This part carries a prosthetic hand on its forearm socket; 30 are made a year. Datum is the underside of the hand's aluminium frame, at the palm's base line. The frame offers a pocket 2 mm deep from 2.3 to 14.6 mm inside that line, narrowing from 32.1 to 29.2 mm and with 4.1 mm corners, with two M4 threads 18 mm apart and 8.4 mm inside; a back-cover screw, M2, needs a thread 2 mm off centre, toward the little finger, and 7 mm inside. The controller board reaches under the pocket, 3 mm below the datum. The way through the shells is 32.8 mm wide, from 2.8 mm below the datum to 3.8 mm above. The socket's adapter has a 1/2"-20 UNF thread and is locked by a 6.35 mm jam nut. The connection starts 8 mm outside the base line, in the datum plane, and leans 20° toward the hand's back. The hand lifts 5 kg at 155 mm from the neck, and its wearer may lean on the palm with 300 N, 80 mm from it.

Leaning is the harder case: 300 N × 80 mm = 24 N m. A joint between stub and yoke would sit just where this peaks, so both are one piece of 42CrMo4, used at 30 HRC as sold, with a yield near 750 MPa.

Thread, 16 mm collar and 10 mm neck are turned. The collar gives the jam nut its seat. A 5 mm hole lightens the neck, which then sees 24 000 / 92 = 260 MPa, and 83 MPa under 5 kg.

The yoke is milled afterwards, held at the 20° lean. It spreads to 32 mm and is 5.8 mm thick to pass the shells, then steps down to a foot 4.5 mm thick that fills the frame's pocket. Two countersunk holes take the M4 screws, and an M2 thread the cover's.

A slit 13 mm wide pierces the middle of the yoke. Its corners are the weak spot, at an estimated 620 MPa when leaning, still to be tested.

The model, in CadQuery:

```python
"""Wrist stub.

Origin where the neck starts, Z out along the thread.
The yoke's numbers are in hand coordinates, which YOKE turns into these: X toward the thumb, with the stub's centre at 46;
Y inward from the palm's base line; Z from the back to the palm, with the frame's underside at 17.
"""

import cadquery as cq

SIDES = (1, -1)
SUNK_HEAD = {2: 4.6, 2.5: 5.7, 4: 9}
BACK_SCREWS = [(7, 83.5), (74, 73), (73, 16), (44, 7)]
STUB_AT, STUB_LEAN = (46, -8, 17), 20
STUB_L = 25
STUB_THREAD_L = 13
STUB_THREAD_D = 12.7
STUB_NECK_D, STUB_FILLET, STUB_COLLAR_D, STUB_COLLAR_T = 10, 0.8, 16, 1.5
YOKE_W, YOKE_NECK_W, YOKE_END, YOKE_BLOCK_Z, YOKE_GAP, YOKE_GAP_W = 32, 12, -11, (11.5, 24), (-1.2, 2), 13
YOKE_Z, YOKE_TOP, YOKE_FILLET = 14.5, 20.3, 1.5
YOKE_FOOT_W, YOKE_FOOT_Y, YOKE_FOOT_TOP, YOKE_STEP_R = 29, (2.3, 14.5), 19, 1
STUB_SCREW_D = 4
STUB_SCREWS = [(STUB_AT[0] + 9 * s, 8.4) for s in SIDES]
STUB_HOLLOW = [(7, 11), (5, 27)]  # diameter and depth
STUB = cq.Location(cq.Vector(*STUB_AT), cq.Vector(1, 0, 0), 90 + STUB_LEAN)
YOKE = STUB.inverse
COLLAR_END = STUB_L - STUB_THREAD_L

x = STUB_AT[0]


def block(width, y0, y1, z0, z1):
    """A box centred on the stub in X, in hand coordinates."""
    return cq.Workplane("XY", origin=(x, (y0 + y1) / 2, z0)).box(width, y1 - y0, z1 - z0, centered=(True, True, False))


def yoke_outline():
    half = [(YOKE_NECK_W / 2, YOKE_END), (YOKE_NECK_W / 2, STUB_AT[1]), (YOKE_W / 2, 0), (YOKE_W / 2, YOKE_GAP[1]), (YOKE_FOOT_W / 2, YOKE_FOOT_Y[1])]
    return [(x + s * out, y) for s in SIDES for out, y in half[::s]]


blank = (
    cq.Workplane("XY", origin=(0, 0, YOKE_BLOCK_Z[0]))
    .polyline(yoke_outline()).close()
    .extrude(YOKE_BLOCK_Z[1] - YOKE_BLOCK_Z[0])
)
blank = blank.edges("|Z").edges(cq.selectors.BoxSelector((x - 7, -9, 0), (x + 7, -7, 30))).fillet(3.1)
blank = blank.edges("|Z").edges(">Y").fillet(4)

step = block(2 * YOKE_W, YOKE_FOOT_Y[0] - YOKE_STEP_R, 20, YOKE_FOOT_TOP, 30).edges("<Y and <Z").fillet(YOKE_STEP_R)
gap = block(YOKE_GAP_W, *YOKE_GAP, YOKE_Z, YOKE_TOP).edges("|Z").fillet(1.55)

yoke = (
    block(YOKE_NECK_W, YOKE_END, YOKE_GAP[0], *YOKE_BLOCK_Z)
    .union(block(2 * YOKE_W, YOKE_END, YOKE_GAP[0], YOKE_Z, YOKE_TOP))
    .edges("|Y")
    .edges(cq.selectors.BoxSelector((x - 7, -20, YOKE_Z - 0.5), (x + 7, 5, YOKE_TOP + 0.5)))
    .fillet(YOKE_FILLET)
    .union(block(2 * YOKE_W, YOKE_GAP[0], YOKE_FOOT_Y[1], YOKE_Z, YOKE_TOP))
    .intersect(blank)
    .cut(step)
    .cut(gap)
)

# The screws enter from the underside, where Y is reversed
underside = cq.Workplane(cq.Plane(origin=(0, 0, YOKE_Z), xDir=(1, 0, 0), normal=(0, 0, -1)))
yoke = (
    yoke.copyWorkplane(underside)
    .pushPoints([(u, -v) for u, v in STUB_SCREWS])
    .cskHole(STUB_SCREW_D + 0.3, SUNK_HEAD[STUB_SCREW_D], 90)
    .copyWorkplane(underside)
    .pushPoints([(u, -v) for u, v in BACK_SCREWS[-1:]])
    .hole(2)
)

neck_r = STUB_NECK_D / 2
collar_z = COLLAR_END - STUB_COLLAR_T
turned = (
    cq.Workplane("XZ")
    .moveTo(0, -1)
    .lineTo(YOKE_NECK_W / 2 - 0.1, -1)
    .lineTo(YOKE_NECK_W / 2 - 0.1, 0)
    .lineTo(neck_r + STUB_FILLET, 0)
    .tangentArcPoint((neck_r, STUB_FILLET), relative=False)
    .lineTo(neck_r, collar_z - STUB_FILLET)
    .tangentArcPoint((neck_r + STUB_FILLET, collar_z), relative=False)
    .lineTo(STUB_COLLAR_D / 2, collar_z)
    .lineTo(STUB_COLLAR_D / 2, COLLAR_END)
    .lineTo(11 / 2, COLLAR_END)
    .lineTo(11 / 2, COLLAR_END + 2)
    .lineTo(STUB_THREAD_D / 2, COLLAR_END + 2)
    .lineTo(STUB_THREAD_D / 2, STUB_L - 1)
    .lineTo(STUB_THREAD_D / 2 - 1, STUB_L)
    .lineTo(0, STUB_L)
    .close()
    .revolve(360, (0, 0), (0, 1))
)

stub = (
    cq.Workplane(obj=yoke.val().moved(YOKE))
    .cut(cq.Workplane("XY").circle(YOKE_W / 2).extrude(STUB_L))
    .union(turned)
)
for d, depth in STUB_HOLLOW:
    drill = (
        cq.Workplane("XZ")
        .polyline([(0, STUB_L), (d / 2, STUB_L), (d / 2, STUB_L - depth), (0, STUB_L - depth - 0.18 * d)])
        .close()
        .revolve(360, (0, 0), (0, 1))
    )
    stub = stub.cut(drill)

result = stub
```
